A spring pushes a suction-cup stem out of its sleeve, and something at the rod's tail must end that travel. Datum: the rod's end face.

- Rod: aluminium, hexagonal at the tail, 9.9 mm across flats, with an M6 thread 12 mm deep.
- Sleeve: brass. Its foot has a hexagonal hole 10 mm across flats, 11.5 mm across corners, in a flat face 17 mm in diameter. This part lands there with the stem out.
- When the cup is pressed in, this part travels 20 mm below the sleeve, close beside a rail. It must stay within the sleeve's 20 mm diameter.
- Load: 27 N steady, and a knock of up to 0.3 J each time the spring throws the stem out.
- It goes on from below, once the rod is through the sleeve, and must come off for service.
- 900 a year.

Repeated knocks on a small shoulder suit steel better than aluminium. A free-cutting grade is turned and threaded from bar, then blackened.

The head is 13 mm in diameter. It reaches 0.7 mm past the corners of the sleeve's hexagon, so it can't slip in at any angle, and it stays well inside 20 mm. It is 6 mm high, with a 4 mm key socket broached 3 mm deep in the end that faces the fitter.

The M6 thread ends 10 mm up, short of the hole's 12 mm, so the head seats on the rod. Its 2 mm relief is 4.7 mm in diameter, or 17 mm²; 27 N gives 1.6 MPa. The knock is the real duty, and it works at loosening the thread, so the stop goes in with locking compound. That joint needs an endurance test.

The part in FreeCAD (millimetres):

```python
"""Tail stop. z = 0 bears on the rod's tail and, with the stem out, on the sleeve's foot."""

import FreeCAD as App
import Part
from FreeCAD import Vector
from math import cos, radians, sin, tan

M6 = (6, 1, 5)
THREAD_LEAD = 0.9
STOP_D, STOP_HEIGHT, STOP_EDGE = 13, 6, 0.8
STOP_THREAD, STOP_RELIEF, STOP_RELIEF_D, STOP_KEY, STOP_KEY_DEPTH = 10, 2, 4.7, 4, 3
STOP_KEY_HOLE, STOP_KEY_DRILL = STOP_KEY + 0.1, STOP_KEY_DEPTH + 0.5  # room for the broach's chips


def turned(points):
    """A round piece, from the (radius, z) points of its half section."""
    half = Part.makePolygon([Vector(x, 0, z) for x, z in points + points[:1]])
    return Part.Face(half).revolve(Vector(0, 0, 0), Vector(0, 0, 1), 360)


def drill_point(d):
    """Height of the 140 degree cone that a drill leaves."""
    return d / 2 * tan(radians(20))


def blind_hole(d, depth):
    """The room of a drilled hole from z = 0 down."""
    return turned([(0, 0), (d / 2, 0), (d / 2, -depth), (0, -depth - drill_point(d))])


r = STOP_D / 2
part = turned([(0, -STOP_HEIGHT), (r - STOP_EDGE, -STOP_HEIGHT), (r, STOP_EDGE - STOP_HEIGHT), (r, 0), (STOP_RELIEF_D / 2, 0), (STOP_RELIEF_D / 2, STOP_RELIEF),
               (M6[0] / 2, STOP_RELIEF), (M6[0] / 2, STOP_THREAD - THREAD_LEAD), (M6[0] / 2 - THREAD_LEAD, STOP_THREAD), (0, STOP_THREAD)])

key_r = STOP_KEY / 2 / cos(radians(30))
corners = [Vector(key_r * cos(radians(60 * i)), key_r * sin(radians(60 * i)), -STOP_HEIGHT) for i in range(6)]
key = Part.Face(Part.makePolygon(corners + corners[:1])).extrude(Vector(0, 0, STOP_KEY_DEPTH))
part = part.cut(key)

hole = blind_hole(STOP_KEY_HOLE, STOP_KEY_DRILL)
hole.Placement = App.Placement(Vector(0, 0, -STOP_HEIGHT), App.Rotation(Vector(1, 0, 0), 180))
part = part.cut(hole)

result = part.removeSplitter()
Part.show(result)
```
